An M42 jack screw pushes a sliding block, with its point in a socket in the block's back. Something must keep the point in there, and let the screw be locked by backing it off, with the point then about 1.5 mm clear of the socket's bottom. It must go in and out from above, without tools.

Heights are from the screw's axis. Near its point the screw has a neck of 23 diameter, 12 long, between two shoulders of 32. Round it the block has an upright T-slot: 96 wide and 11 deep, behind lips that leave a 64 opening. With the point fully home, the neck's front shoulder is level with the slot's floor. The slot stands on a plate 101 below the axis. A hand reaches in from 49 above the axis upward.

Backing off pulls with up to 6.7 kN, and the shoulder rubs as it turns. 60 a year.

A flat fork that drops astride the neck does both jobs. The thickness sets the clearance: 9.53 mm plate in an 11 mm slot leaves 1.47. Backed off, the screw's shoulder pulls the fork against the lips, the thread locks, and the point stands that much clear.

It is laser-cut from 450 HB wear plate and tumbled, with no machining. The hardness suits the rubbing shoulder. Each prong carries 3.35 kN about 18 mm from the lip's edge. Over the 32 mm shoulder's width that gives 3350 × 18 / (32 × 9.53² / 6) = about 125 MPa, which is little for this steel.

The fork is 95 wide, half a millimetre clear of the slot on each side. Its own slot is 25 for the 23 neck, open below and round at the top. It stands on the plate and is 180 high, so its head reaches into the hand's room. A 14 mm hole there takes a wire hook.

The part in FreeCAD (millimetres):

```python
"""Jack fork. Keeps the screw's point in its socket. Backed off tight against it, the screw is locked and 1.5 clear.

y points up. With the fork standing on its plate, the origin is 1 above the screw's axis"""

import FreeCAD as App
import Part
from FreeCAD import Vector

T10 = 9.53
BEAM_Z = 293
BEAM_GAP = 204
BEAM_FLOOR = BEAM_Z - BEAM_GAP / 2
JACK_NECK_D = 23
T_SLOT_W = 96
FORK_W, FORK_SLOT_W, FORK_TOP, FORK_HOOK_D = T_SLOT_W - 1, JACK_NECK_D + 2, 78, 14
SHIM_R = 5


def drill(shape, places, d, depth):
    for place in places:
        shape = shape.cut(Part.makeCylinder(d / 2, depth, place - Vector(0, 0, depth)))
    return shape


def slotted_plate(width, top, thickness, slot_w):
    """Drops in over the jack screw"""
    bottom = BEAM_FLOOR - BEAM_Z
    plate = Part.makeBox(width, top - bottom, thickness, Vector(-width / 2, bottom, 0))
    corners = [e for e in plate.Edges if e.BoundBox.ZLength > thickness / 2]
    plate = plate.makeFillet(SHIM_R, corners)

    r = slot_w / 2
    end = Part.Arc(Vector(r, 0, 0), Vector(0, r, 0), Vector(-r, 0, 0)).toShape()
    sides = Part.makePolygon([
        Vector(-r, 0, 0),
        Vector(-r, 2 * bottom, 0),
        Vector(r, 2 * bottom, 0),
        Vector(r, 0, 0),
    ])
    slot = Part.Face(Part.Wire([end] + sides.Edges)).extrude(Vector(0, 0, thickness))
    return plate.cut(slot)


part = slotted_plate(FORK_W, FORK_TOP, T10, FORK_SLOT_W)
part = drill(part, [Vector(0, FORK_TOP - FORK_HOOK_D / 2 - T10, T10)], FORK_HOOK_D, T10)  # for a wire hook

result = part
Part.show(result)
```
